The electronics bay of a quadcopter is open at each side between two arms. A cover must keep off knocks and coarse dirt and let leads pass. Datum: craft centre on the bay's floor; x outward, y along the craft, z up, mm.

- The bay is 20 high between two plates. The lower plate's edge runs at x 35 for y within ±13.8, then at 45 degrees to (52, ±30.8).
- The arms' flanks lie on y = ±(x - 14.1).
- Tapping screws of 2, reaching 5 in, come from above and below at (49.1, ±31.5).
- A circuit board ends at x 31. Above it, at z 11.2 to 12.8, a second board's tongue for the USB socket, 14 wide, ends at x 31.5.
- At y ±23.5, three leads of 2.8 pass at mid-height. They are already soldered at both ends when they are laid in from above.
- A USB plug, 12 x 6, enters at y 0, z 14.4.
- 4,000 a year.

The leads cannot be threaded through a closed hole, because both their ends are soldered. So the cover is moulded in TPU, which gives way. Each lead window, 8.5 x 12 mm, has a slit 2.5 mm wide up to the top edge. A 2.8 mm lead is pressed down through it, and the slit then keeps it in.

The wall is about 2.5 mm thick at its foot and 2.1 mm at the top, and follows the lower plate's edge. It leaves 1.5 mm to the lower board and 1.1 mm to the USB socket's tongue, and ends about 0.2 mm from the arms' flanks. There it widens enough for the screws' pilot holes, 1.5 mm across and 6.5 mm deep from both edges, so the screws do not bottom.

The USB window is 13 x 7 mm. All three windows face outward, so one slide forms them. The wall has 0.6 degrees of draft along its height. Both ends are alike, so one moulding fits either side of the craft.

The part in OpenSCAD (millimetres):

```openscad
// Side cover.

$fn = 96;

TUBE = 20;
PLATE = 3;
MID = 52;  // the arms' centre above the ground; FLOOR is the bay's floor
FLOOR = MID - TUBE / 2;
HALF = TUBE / 2;
DRAFT = 0.6;
SIDE_SCREW = [49.1, 31.5];
COVER_HIGH = TUBE;
PILOT = 1.5;
PILOT_DEEP = 6.5;
SIDE_COVER = [[35, 13.8], [52, 30.8], [52, 37.6], [46, 31.6], [45.7, 28], [32.5, 14.8]];  // one end
SIDE_LEADS_AT = 23.5;
SIDE_LEADS = [8.5, 12];
USB_WINDOW = [13, 7];
SIDE_SLIT = 2.5;  // soldered leads are pressed down through it into their window
BOARD = 1.6;
GROMMET_LIP = 2.2;
GROMMET_HIGH = BOARD + 2 * GROMMET_LIP;
ESC_Z = FLOOR + PLATE + GROMMET_LIP;
FC_Z = ESC_Z + GROMMET_HIGH;
USB_Z = FC_Z + BOARD + 1.6;
ARC_STEPS = 16;
eps = 0.01;

// The same run of points, mirrored toward the nose.
function ahead(points) =
    [for (i = [len(points) - 1 : -1 : 0]) [points[i].x, -points[i].y]];

function unit(v) = v / norm(v);

// A counterclockwise polygon with rounded corners, its walls moved in by inset.
function outline(points, corner, inset = 0) =
    let (n = len(points))
    [for (i = [0 : n - 1])
        let (
            p = points[i],
            u = unit(p - points[(i + n - 1) % n]),
            v = unit(points[(i + 1) % n] - p),
            turn = atan2(cross(u, v), u * v),
            r = sign(turn) * corner,  // negative at inner corners
            centre = p + r * [-u.y - v.y, u.x + v.x] / (1 + u * v),
            heading = atan2(u.y, u.x)
        )
        for (k = [0 : ARC_STEPS])
            let (a = heading + turn * k / ARC_STEPS)
            centre + (r - inset) * [sin(a), -cos(a)]
    ];

// A rounded polygon extruded upward, with drafted walls.
module drafted(points, corner, high, draft) {
    bottom = outline(points, corner);
    top = outline(points, corner, high * tan(draft));
    n = len(bottom);
    polyhedron(
        points = concat(
            [for (p = bottom) [p.x, p.y, 0]],
            [for (p = top) [p.x, p.y, high]]
        ),
        faces = concat(
            [[for (i = [0 : n - 1]) i]],
            [[for (i = [n - 1 : -1 : 0]) n + i]],
            [for (i = [0 : n - 1])
                let (j = (i + 1) % n)
                for (triangle = [[i, n + i, n + j], [i, n + j, j]])
                    triangle]
        ),
        convexity = 6
    );
}

module rounded_rectangle(size, r) {
    offset(r = r)
        square([size.x - 2 * r, size.y - 2 * r], center = true);
}

// Blind pilot holes from both edges of a cover.
module pilots(points) {
    for (p = points, z = [-eps, COVER_HIGH - PILOT_DEEP])
        translate([p.x, p.y, z])
            cylinder(d = PILOT, h = PILOT_DEEP + eps);
}

// Two for the motor leads, and one for the USB plug.
module side_windows() {
    for (side = [1, -1])
        translate([side * SIDE_LEADS_AT, HALF]) {
            rounded_rectangle(SIDE_LEADS, 4);
            translate([-SIDE_SLIT / 2, 0])
                square([SIDE_SLIT, HALF + eps]);
        }
    translate([0, USB_Z - FLOOR])
        rounded_rectangle(USB_WINDOW, 2.5);
}

difference() {
    drafted(concat(SIDE_COVER, ahead(SIDE_COVER)), 0.5, COVER_HIGH, DRAFT);
    rotate([90, 0, 90])
        linear_extrude(3 * TUBE)
            side_windows();
    pilots([SIDE_SCREW, [SIDE_SCREW.x, -SIDE_SCREW.y]]);
}
```
